A prosthetic thumb swings across the palm on one axis and bends on another; this part links the two. It swings in a bush of 6 mm bore that starts 13.1 mm from the bending axis and is 14.1 mm long; the bore's mouth on that side has a 0.9 mm chamfer at 45°, which leaves room for a fillet. Beyond it a 3 mm detent plate must be driven round with the part. The bending axis crosses the swing axis 5 mm off it, on a 3 mm pin, and carries a thumb frame 8.8 mm wide. Inside the thumb a nut travels along a line 11 mm from the pin, pushing two sliders, 5.5 mm across flats, against this part with 230 N in all. The thumb bends from 81 to 21° off the swing axis; fully open, a step 12 mm out on its frame must come to rest here. A pinch presses the thumb with 31 N, 76 mm from the bush's mouth. An M2 screw, 10.8 mm along the swing axis, holds a cover. The pin's heads limit the width to 14.6 mm. 150 a year.

The pinch bends the swing shaft most where it enters the bush: 31 × 76 = 2,360 N mm on a 5.96 mm shaft is 113 MPa before the notch effect. A 1 mm fillet at that root keeps the peak moderate, and 7075 has the strength. Shaft and fork are milled from one piece, so no joint sits at the worst place. Hard anodising protects the sliding faces.

The fork is 14.5 mm wide with a 9 mm gap, which leaves ears 2.75 mm thick. Each ear ends in two prongs with an open slot for a slider. The slot is square to the screw at mid-stroke, so the slider's travel is equal both ways. At the stroke's end a prong takes 133 N on about 6.3 mm, some 240 MPa.

A flat on the ears meets the thumb's step when it is fully open. At the far end two flats, 4.2 mm apart, drive the detent plate, and an M2.5 thread holds it on. An M2 thread beside the fork takes the cover.

The model, in build123d:

```python
"""Thumb yoke."""

import math
from collections import namedtuple
from build123d import *

Bore = namedtuple("Bore", "at way d depth kind blind", defaults=("drill", False))
BACK = (-1, 0, 0)
RIGHT = (0, -1, 0)
FINE_PITCH = 0.5
PITCH = {2: 0.4, 2.5: 0.45, 3: 0.5, 4: 0.7, 5.5: FINE_PITCH, 8: 1.25, 9: FINE_PITCH, 10: FINE_PITCH, 12.5: FINE_PITCH}
RUNNING, SLIP = 0.05, 0.04  # half the play on each side of the thumb's frame in the fork; what a turned shaft is under its H7 bore
LEAD_IN = 0.3
PIVOT_D = 3
BUSH_D = 4.5
THUMB_OFFSET, THUMB_POSE, THUMB_RANGE = 5, 30, (-51, 9)
SLIDER_FLATS = 5.5
YOKE_HALF, YOKE_EAR, YOKE_NECK, YOKE_HEAD, SWING_D, SWING_END, SWING_FLATS = 7.25, 6.2, 4, 13, 6, 27.3, 4.2
YOKE_SCREW_X, YOKE_FORK, PRONG_HALF, PRONG_R = 10.8, 8.5, 5.5, (6.4, 15.6)
SWING_FILLET = 1
DETENT_THICK = 3
HOUSING_STEP = 12
GUIDE_HALF = 4.4
THUMB_THREAD = 4


def side(y):
    """The sketch plane (x, z) at that y; it faces -y."""
    return Plane.XZ.offset(-y)


def polar(r, degrees, about=(0, 0)):
    return about[0] + r * math.cos(math.radians(degrees)), about[1] + r * math.sin(math.radians(degrees))


def outline(discs, plane=Plane.XY, grow=0):
    """The sketch that a taut band makes anticlockwise round discs (x, y, r); it passes a negative radius on its other side, and a point is a corner."""
    discs = [(d[0], d[1], d[2] + grow if len(d) > 2 else 0) for d in discs]
    normals = [math.degrees(math.atan2(b[1] - a[1], b[0] - a[0]) - math.acos((a[2] - b[2]) / math.dist(a[:2], b[:2]))) for a, b in zip(discs, discs[1:] + discs[:1])]
    edges = []
    for k, (x, y, r) in enumerate(discs):
        came, goes, after = normals[k - 1], normals[k], discs[(k + 1) % len(discs)]
        turn = (goes - came) % 360 if r > 0 else -((came - goes) % 360)
        if r and 1e-6 < abs(turn) < 359.999:
            edges.append(Edge.make_three_point_arc(*(polar(r, came + turn * t, (x, y)) for t in (0, 0.5, 1))))
        edges.append(Edge.make_line(polar(r, goes, (x, y)), polar(after[2], goes, after)))
    return plane * Face(Wire(edges))


def oblong(x0, x1, y0, y1, r=0, plane=Plane.XY):
    """A rectangular sketch with corners of radius r."""
    return outline([(x0 + r, y0 + r, r), (x1 - r, y0 + r, r), (x1 - r, y1 - r, r), (x0 + r, y1 - r, r)], plane)


def disc(d, at=(0, 0), plane=Plane.XY):
    return plane * Pos(*at) * Face(Wire.make_circle(d / 2))


def half_section(points):
    """The sketch of a turned piece about z, from (diameter, z)."""
    return outline([(d / 2, z) for d, z in points], Plane.XZ)


def pilot(bore):
    """Diameter and depth of the drill that goes before a tap or reamer."""
    if bore.kind == "tap":
        return round(bore.d - PITCH[bore.d], 2), bore.depth + 2.5 * PITCH[bore.d] * bore.blind
    return round(bore.d - 0.2, 1), bore.depth + 0.6 * bore.blind


def has_lead_in(bore):
    """Seats of bushes, bearings and spigots have one; pins bring their own."""
    return bore.kind in ("ream", "seat") and bore.d >= BUSH_D


def holes(bores):
    """Cuts these holes in the part that is being built."""
    for bore in bores:
        mouth = Plane(bore.at, z_dir=bore.way)
        extrude(disc(bore.d, plane=mouth), bore.depth, dir=bore.way, mode=Mode.SUBTRACT)
        if has_lead_in(bore):
            revolve(mouth.location * half_section([(0, 0), (bore.d + 2 * LEAD_IN, 0), (bore.d - 0.2, LEAD_IN + 0.1), (0, LEAD_IN + 0.1)]), Axis(bore.at, bore.way), mode=Mode.SUBTRACT)
        if bore.blind and bore.kind in ("tap", "ream"):
            extrude(disc(pilot(bore)[0], plane=mouth), pilot(bore)[1], dir=bore.way, mode=Mode.SUBTRACT)


ALONG = Rot(0, 90, 0)  # lays a turned piece's z along x
THUMB_OPEN, THUMB_MIDWAY, THUMB_CLOSED = (Pos(0, 0, THUMB_OFFSET) * Rot(0, bend - THUMB_POSE, 0) for bend in (THUMB_RANGE[0], sum(THUMB_RANGE) / 2, THUMB_RANGE[1]))  # in the yoke's frame


def spot(frame, x=0, y=0, z=0):
    return tuple((frame * Pos(x, y, z)).position)


YOKE_END = SWING_END + DETENT_THICK - 0.1
YOKE_HOLES = [Bore((0, YOKE_HALF, THUMB_OFFSET), RIGHT, PIVOT_D, 2 * YOKE_HALF, "ream"), Bore((YOKE_SCREW_X, YOKE_HALF, 0), RIGHT, 2, THUMB_THREAD, "tap", True)]
YOKE_THREAD = Bore((YOKE_END, 0, 0), BACK, 2.5, 6.2, "tap", True)
YOKE_SHAFT = [(0, YOKE_HEAD), (SWING_D - SLIP, YOKE_HEAD), (SWING_D - SLIP, YOKE_END - LEAD_IN), (SWING_D - SLIP - 2 * LEAD_IN, YOKE_END), (0, YOKE_END)]


def prongs():
    """The discs round an ear's two prongs and the slot between them, which is square to the screw at mid-stroke."""
    (floor, top), half = PRONG_R, SLIDER_FLATS / 2
    front = [(PRONG_HALF - 1, top - 1, 1), (half + 0.6, top - 0.6, 0.6), (half - 1.6, floor + 1.6, -1.6)]
    return [(*spot(THUMB_MIDWAY, x, 0, z)[::2], r) for x, z, r in (*front, *((-x, z, r) for x, z, r in front[::-1]))]


hub, half = (0, THUMB_OFFSET, YOKE_EAR), GUIDE_HALF + 2 * RUNNING
with BuildPart() as yoke:
    extrude(outline([hub, (6, 3 - YOKE_NECK, 3), (YOKE_HEAD, -YOKE_NECK), (YOKE_HEAD, YOKE_NECK), (9.5, YOKE_NECK + 3.2, -3.2), hub, *prongs()], side(0)), YOKE_HALF, both=True)
    extrude(THUMB_OPEN * oblong(HOUSING_STEP, 20, 0, 20, 0, side(0)), YOKE_HALF, both=True, mode=Mode.SUBTRACT)  # the open thumb homes with its housing's step on this flat
    extrude(oblong(-20, YOKE_FORK, -half, half, SWING_FILLET), 25, both=True, mode=Mode.SUBTRACT)
    revolve(ALONG * half_section(YOKE_SHAFT), Axis.X)
    fillet(yoke.edges().filter_by(GeomType.CIRCLE).sort_by_distance((YOKE_HEAD, 0, 0))[0], SWING_FILLET)
    for way in (1, -1):
        extrude(oblong(SWING_END, YOKE_END, -5, 5, 0, side(way * SWING_FLATS / 2)), 2, dir=(0, way, 0), mode=Mode.SUBTRACT)
    holes([*YOKE_HOLES, YOKE_THREAD])

result = yoke.part
```
